Please design the rear shell that closes a small drone's tilting camera pod. All sizes are in mm from the middle of the pivot axis, with y rearward and z up.

The front half, an ABS moulding, ends at y 0. Its outline there is x ±8.7, z −6.2 to 9.2, with corners cut by 2.6, and its wall is 1.15 thick. The two must line up without a fixture and are joined for good. Between them they form the pivot: round trunnions, 3 in diameter, reaching x ±11.

The pod turns from level to straight down. Everything behind the axis must stay within 14.5 of it to pass under the fuselage roof. A deck 6.1 below the axis, starting 6.1 behind it, must stop the pod when the camera is level.

A flat cable up to 6 wide leaves through the rear, low down, and bends with the tilt. The camera and its folded cable need the space inside. Yearly need: 200,000.

Since the joint is permanent and the front is ABS, this half is ABS too, and solvent cement welds them. It is injection moulded with the pull along y. The parting lies on the pivot, so each shell carries half of each trunnion.

The shell is 11.1 mm deep with 1.15 mm walls. Its farthest corner is 14.1 mm from the axis and passes under the roof. The sides lean by 1° for the mould. That brings the underside, 6.2 mm below the axis at the joint, to 6.1 mm where the deck begins, so the pod itself is the level stop.

Four ribs run along the roof and floor inside and stand 1.5 mm out of the joint. They set the height to within 0.05 mm. Alone they would let the shell slip about 0.5 mm either way before a rib meets the front's sloping corner, so each flank has a like rib inside, halfway up. It too stands 1.5 mm out of the joint, with its outer face at x ±7.5 there, 0.05 mm clear of the front's inner wall at ±7.55. The halves thus line up both ways without a fixture.

A slot 6.6 mm wide and 1.2 mm high near the bottom of the rear wall lets the cable out with room to move.

CAD program (CadQuery, mm):

```python
"""Camera back."""

import math
import cadquery as cq

DRAFT = 1
POD_X = 8.7
POD_TOP = 9.2
POD_BOTTOM = -6.2
POD_BEVEL = 2.6
POD_BACK = 11.1
POD_WALL = 1.15
TRUNNION_D = 3
TRUNNION_L = 2.3


def pod_section(y, wall=0):
    inset = wall + abs(y) * math.tan(math.radians(DRAFT))
    x, top, low, bevel = POD_X - inset, POD_TOP - inset, POD_BOTTOM + inset, POD_BEVEL - 0.55 * wall
    points = [(x, top - bevel), (x - bevel, top), (bevel - x, top), (-x, top - bevel), (-x, low + bevel), (bevel - x, low), (x - bevel, low), (x, low + bevel)]
    return cq.Wire.makePolygon([cq.Vector(u, y, z) for u, z in points], close=True)


def half_trunnion():
    r = TRUNNION_D / 2
    return (
        cq.Workplane("YZ", origin=(-POD_X - TRUNNION_L, 0, 0))
        .moveTo(0, -r)
        .threePointArc((r, 0), (0, r))
        .close()
        .extrude(2 * (POD_X + TRUNNION_L))
    )


inner_top, inner_low = POD_TOP - POD_WALL - 0.05, POD_BOTTOM + POD_WALL + 0.05
pod = cq.Solid.makeLoft([pod_section(0), pod_section(POD_BACK)], True)
cavity = cq.Solid.makeLoft([pod_section(0, POD_WALL), pod_section(POD_BACK - POD_WALL, POD_WALL)], True)
back = (
    cq.Workplane(obj=pod)
    .faces(">Y")
    .edges()
    .chamfer(0.3)
    .union(half_trunnion())
    .cut(cq.Workplane(obj=cavity))
)

# Ribs that run on into the front half and locate it, and the slot for the flex
rib_x = POD_X - POD_BEVEL - 1.6
for x in (rib_x, -rib_x):
    plan = (
        cq.Workplane("XY", origin=(0, 0, POD_BOTTOM))
        .polyline([(x - 0.55, -1.5), (x + 0.55, -1.5), (x + 0.8, POD_BACK), (x - 0.8, POD_BACK)])
        .close()
        .extrude(POD_TOP - POD_BOTTOM)
    )
    for z, way in ((inner_top, -1), (inner_low, 1)):
        rib = [(-1.5, z + way * 0.1), (0, z), (0, z - way * 0.4), (POD_BACK - 0.7, z - way * 0.2), (POD_BACK - 0.7, z + way * 1.6), (-1.5, z + way * 1.3)]
        back = back.union(cq.Workplane("YZ", origin=(x - 1, 0, 0)).polyline(rib).close().extrude(2).intersect(plan))
back = back.cut(
    cq.Workplane("XY", origin=(0, POD_BACK - 2, inner_low + 0.6)).box(6.6, 3, 1.2, centered=(True, False, False))
)

# A like rib on each flank, halfway up, locates the front half sideways
inner_x, mid_z = POD_X - POD_WALL - 0.05, (POD_TOP + POD_BOTTOM) / 2
flank = (
    cq.Workplane("YZ", origin=(-POD_X, 0, 0))
    .polyline([(-1.5, mid_z - 0.55), (-1.5, mid_z + 0.55), (POD_BACK, mid_z + 0.8), (POD_BACK, mid_z - 0.8)])
    .close()
    .extrude(2 * POD_X)
)
rib = [(inner_x - 0.1, -1.5), (inner_x, 0), (inner_x + 0.4, 0), (inner_x + 0.2, POD_BACK - 0.7), (inner_x - 1.6, POD_BACK - 0.7), (inner_x - 1.3, -1.5)]
for side in (1, -1):
    plan = cq.Workplane("XY", origin=(0, 0, mid_z - 1)).polyline([(side * x, y) for x, y in rib]).close().extrude(2)
    back = back.union(plan.intersect(flank))

result = back
```
